Please join a stock gear and a stock sprocket into one unit on a 6 mm axle. Distances run outward from the inner bearing's outer face.

- The gear is 6.35 mm wide and sits from 1 to 7.35 mm. The sprocket is 2.5 mm thick, its inner face at 15.35 mm.
- Both have a 12.7 mm bore and four holes on a 19.56 mm circle, tapped M3 in the gear and 3.4 mm clear in the sprocket. The sprocket has four more holes on that circle, 3.05 mm wide, halfway between.
- The next bearing's inner ring starts at 20.5 mm. Both inner rings are 8.9 mm across; only they may be touched.
- The axle has a flat 6 mm long, centred at 11.35 mm.
- A pinion's hub turns 19.9 mm from the axle's centre, between 7.5 and 12.5 mm.

The peak torque is 0.9 N m. The sprocket must keep its angle to the axle's flat, because a second sprocket runs in step. Four a year.

Gear and sprocket must run true to the axle, and bolts alone would leave them the play of their holes. So the hub has a 12.67 mm pilot on each side of a central flange, and each bore centres on its own pilot. The flange is 26 mm across and 8 mm thick, which fills the space between gear and sprocket and stays well clear of the pinion.

Four 3.4 mm holes let long screws pass from the sprocket through the flange into the gear's threads, so one set of screws clamps all three. A 3 mm dowel hole on the same circle fixes the sprocket's angle. An M3 set screw enters the flange's rim opposite the dowel, between two bolt holes, and bears on the axle's flat.

An 8 mm nose at each end touches only the bearings' inner rings and spaces them 20.5 mm apart. The shape is round apart from its holes, so I turn it in two setups from 7075-T6, which is light and holds the set screw's thread well, then drill it in a jig.

CAD program (CadQuery, mm):

```python
"""Gear hub. The sprocket's screws pass through it into the gear."""

import cadquery as cq

PIN_D = 3
M3 = 3
M3_CLEAR = 3.4
LINK_Y = 46
CHAIN_W = 3.2
SPROCKET_T = 2.5
BOLT_PCD = 19.56
BOLTS = 4
CLOCK_AT = (-BOLT_PCD / 2, 0)
CLOCK_DEEP = 4
SPROCKET_Y = LINK_Y + (CHAIN_W - SPROCKET_T) / 2
CHEEK_Y = 26
CHEEK_T = 5
CHEEK_OUT = CHEEK_Y + CHEEK_T
AXLE_D = 6
GEAR_W, FLANGE_D, NOSE_D, INNER_NOSE, PILOT_D, PILOT_L = 6.35, 26, 8, 1, 12.67, 2.3
EDGE = 0.3
FLANGE_Z, FLANGE_TOP = INNER_NOSE + GEAR_W, SPROCKET_Y - CHEEK_OUT
SET_SCREW_Z = (FLANGE_Z + FLANGE_TOP) / 2
ARM_Y = 51.5
HUB_L = ARM_Y - CHEEK_OUT
bolt_hole = M3_CLEAR

pilot = (
    cq.Workplane("XY", origin=(0, 0, INNER_NOSE))
    .circle(PILOT_D / 2)
    .extrude(FLANGE_TOP + PILOT_L - INNER_NOSE)
    .edges("%CIRCLE")
    .chamfer(EDGE)
)
flange = (
    cq.Workplane("XY", origin=(0, 0, FLANGE_Z))
    .circle(FLANGE_D / 2)
    .extrude(FLANGE_TOP - FLANGE_Z)
)
nose = cq.Workplane("XY").circle(NOSE_D / 2).extrude(HUB_L)
set_screw = (
    cq.Workplane("YZ", origin=(0, 0, SET_SCREW_Z))
    .circle(M3 / 2)
    .extrude(FLANGE_D)
)
flange_face = cq.Workplane("XY", origin=(0, 0, FLANGE_TOP))

hub = (
    pilot.union(flange)
    .union(nose)
    .copyWorkplane(cq.Workplane(cq.Plane((0, 0, 0), (1, 0, 0), (0, 0, -1))))
    .pushPoints([(0, 0)])
    .cskHole(AXLE_D, AXLE_D + 2 * EDGE, 90, HUB_L)
    .copyWorkplane(flange_face)
    .polarArray(BOLT_PCD / 2, 180 / BOLTS, 360, BOLTS)
    .hole(bolt_hole, FLANGE_TOP - FLANGE_Z)
    .copyWorkplane(flange_face)
    .pushPoints([CLOCK_AT])
    .cskHole(PIN_D, PIN_D + 2 * EDGE, 90, CLOCK_DEEP + 1)
    .cut(set_screw)
)

result = hub
```
